Design the piece that fixes the camera in a small drone's nose. It comes up from below, after the camera.

Datum: x rearward from the craft's middle, z up from the floor. The lens face is centred at x −29.9, z 31.5, and the camera looks forward and 14° up. Its body is 9.4 mm square about the lens axis and ends 9.5 mm behind the lens face. A wall of the shell stops it in front, 3.3 mm behind that face. A foam pad above presses it down with 3 N. Its lead leaves the back 2.6 mm above the axis.

The shell offers two bosses at x −32.2, y ±3.4, with their ends at z 19.7 and 1.2 mm core holes. Ahead of them, more than 5.3 mm from the middle, the inner face of its front wall stands at x −34.7. Stay above z 17.5 (fixings above z 16.5), within 6.5 mm of the middle, and 1 mm over the circuit board, whose top is at z 21.2 behind x −24.5.

The picture must not shake or shift in crashes. 30,000 a year.

The shell already stops the camera in front and the foam presses from above, so the holder has to give it a floor, two sides and a back. I make that cradle in polycarbonate, which stands knocks.

Its floor is 1.8 mm thick and lies at 14°, so it sets the tilt. Two cheeks 4 mm high, with 0.03 mm of play each and a slanted lead-in, set the heading. The back is 1.4 mm thick and stops 1.5 mm above the lens axis, so the lead passes over it.

In front the floor steps down to a foot under the two bosses, for 1.4 mm thread-forming screws. The holes are slots with 0.3 mm of travel each way, so that the holder can be pushed tight behind the camera before the screws are driven. The foot's front edge lies at x −34.3, 0.4 mm behind the shell's front wall, which frees the whole travel and leaves 1 mm in front of the slots, the least that the shop moulds in polycarbonate. A foot that reaches 0.3 mm further forward meets that wall with its corners after 0.1 mm, and a camera that is slightly short stays loose.

Everything opens upward or downward. The two outer sides are 8 mm high at the step and at the back, too high to leave the mould cleanly if they stand upright, so they carry on the cheeks' 0.6° down to the foot, whose sides lie 6 mm from the middle. A parting line that steps along the floor and back moulds it without slides.

CAD program (FreeCAD, mm):

```python
"""Camera holder."""

import math
import FreeCAD as App
import Part
from FreeCAD import Vector

WALL = 1.7
LENS_AT = Vector(-29.9, 0, 31.5)
LENS_TILT = 14
POCKET_DEPTH = 1.6
HOLDER_BOSS, HOLDER_Z = (-32.2, 3.4), 19.7
CLEARANCE_D = 1.6
CAMERA_BODY, CAMERA_L = 9.4, 9.5
HOLDER_T, HOLDER_BACK, HOLDER_CHEEK, HOLDER_SET = 1.8, 1.4, 1.2, 0.3
CRADLE_PLAY, CRADLE_CHEEK, CRADLE_TOP = 0.03, 4, 1.5  # at each cheek, the cheeks' height, and the back's top over the lens axis


def tan(degrees):
    return math.tan(math.radians(degrees))


def prism(points, along):
    """A closed outline, extruded along a vector."""
    return Part.Face(Part.makePolygon(points + points[:1])).extrude(along)


def side(points, y0, y1):
    """A prism along y over an outline in x and z."""
    return prism([Vector(x, y0, z) for x, z in points], Vector(0, y1 - y0, 0))


def rect(x0, x1, y0, y1, z):
    """A rectangular wire at a height."""
    return Part.makePolygon([Vector(x0, y0, z), Vector(x1, y0, z), Vector(x1, y1, z), Vector(x0, y1, z), Vector(x0, y0, z)])


def drafted(x0, x1, y0, y1, z0, z1, degrees):
    """A prism that narrows from z0 toward z1."""
    d = abs(z1 - z0) * tan(degrees)
    return Part.makeLoft([rect(x0, x1, y0, y1, z0), rect(x0 + d, x1 - d, y0 + d, y1 - d, z1)], True, True)


def slot(x, y, z, length, d, height):
    """An upright slot along x, with its length between the end centres."""
    r, x0, x1 = d / 2, x - length / 2, x + length / 2
    a, b = Vector(x0, y - r, z), Vector(x1, y - r, z)
    c, e = Vector(x1, y + r, z), Vector(x0, y + r, z)
    edges = [
        Part.LineSegment(a, b).toShape(),
        Part.Arc(b, Vector(x1 + r, y, z), c).toShape(),
        Part.LineSegment(c, e).toShape(),
        Part.Arc(e, Vector(x0 - r, y, z), a).toShape(),
    ]
    return Part.Face(Part.Wire(edges)).extrude(Vector(0, 0, height))


LENS_UP = Vector(math.sin(math.radians(LENS_TILT)), 0, math.cos(math.radians(LENS_TILT)))
LENS_IN = Vector(math.cos(math.radians(LENS_TILT)), 0, -math.sin(math.radians(LENS_TILT)))  # runs into the camera


def by_lens(up, deep):
    """The x and z of a point so far above the lens axis, and so far behind the barrel's face."""
    p = LENS_AT + LENS_UP * up + LENS_IN * deep
    return p.x, p.z


def make_camera_holder():
    # a cradle that comes up under the camera: its floor sets the tilt, its cheeks the heading, and its back shuts the camera in behind the lens wall
    at, floor, back, half = by_lens, -CAMERA_BODY / 2, CAMERA_L, CAMERA_BODY / 2 + CRADLE_PLAY
    riser, foot = at(floor, POCKET_DEPTH + WALL + 0.6), HOLDER_Z - HOLDER_T
    front = HOLDER_BOSS[0] - HOLDER_SET - CLEARANCE_D / 2 - 1  # 1 mm before the slots; it clears the shell's front wall over their whole travel
    profile = [(front, foot), (riser[0] + HOLDER_T - 0.2, foot), at(floor - HOLDER_T, POCKET_DEPTH + WALL + HOLDER_T + 1), at(floor - HOLDER_T, back + HOLDER_BACK),
               at(CRADLE_TOP, back + HOLDER_BACK), at(CRADLE_TOP, back), at(floor, back), riser, (riser[0] - 0.2, HOLDER_Z), (front, HOLDER_Z)]
    top = floor + CRADLE_CHEEK
    cheek = side([at(floor - 0.3, POCKET_DEPTH + WALL + 1), at(floor - 0.3, back + 0.3), at(top, back + 0.3), at(top, POCKET_DEPTH + WALL + 2)], 0, 10)
    root = at(floor - 0.3, back + 0.3)[1]
    cheek = cheek.common(drafted(-40, -10, half - 0.01, 9, root, LENS_AT.z, 0.6))
    wide = half + HOLDER_CHEEK + (root - foot) * tan(0.6)  # at the foot; the cheeks are HOLDER_CHEEK thick at their root
    flanks = drafted(-40, -10, -wide, wide, foot, LENS_AT.z, 0.6)
    lead_in = prism([LENS_AT + Vector(0, y, 0) + LENS_UP * up
                     for y, up in [(half - 0.1, top - 0.8), (half + 0.4, top + 0.1), (half - 0.1, top + 0.1)]], LENS_IN * back)
    cheek = cheek.cut(lead_in)
    holder = side(profile, -10, 10).multiFuse([cheek, cheek.mirror(Vector(0, 0, 0), Vector(0, 1, 0))]).removeSplitter()
    # one draft on each outer side, from the foot to the top
    holder = holder.common(flanks)
    # slots let it be pushed up tight behind the camera
    for k in (1, -1):
        holder = holder.cut(slot(HOLDER_BOSS[0], k * HOLDER_BOSS[1], foot, 2 * HOLDER_SET, CLEARANCE_D, HOLDER_T))
    return holder.removeSplitter()


result = make_camera_holder()
Part.show(result)
```
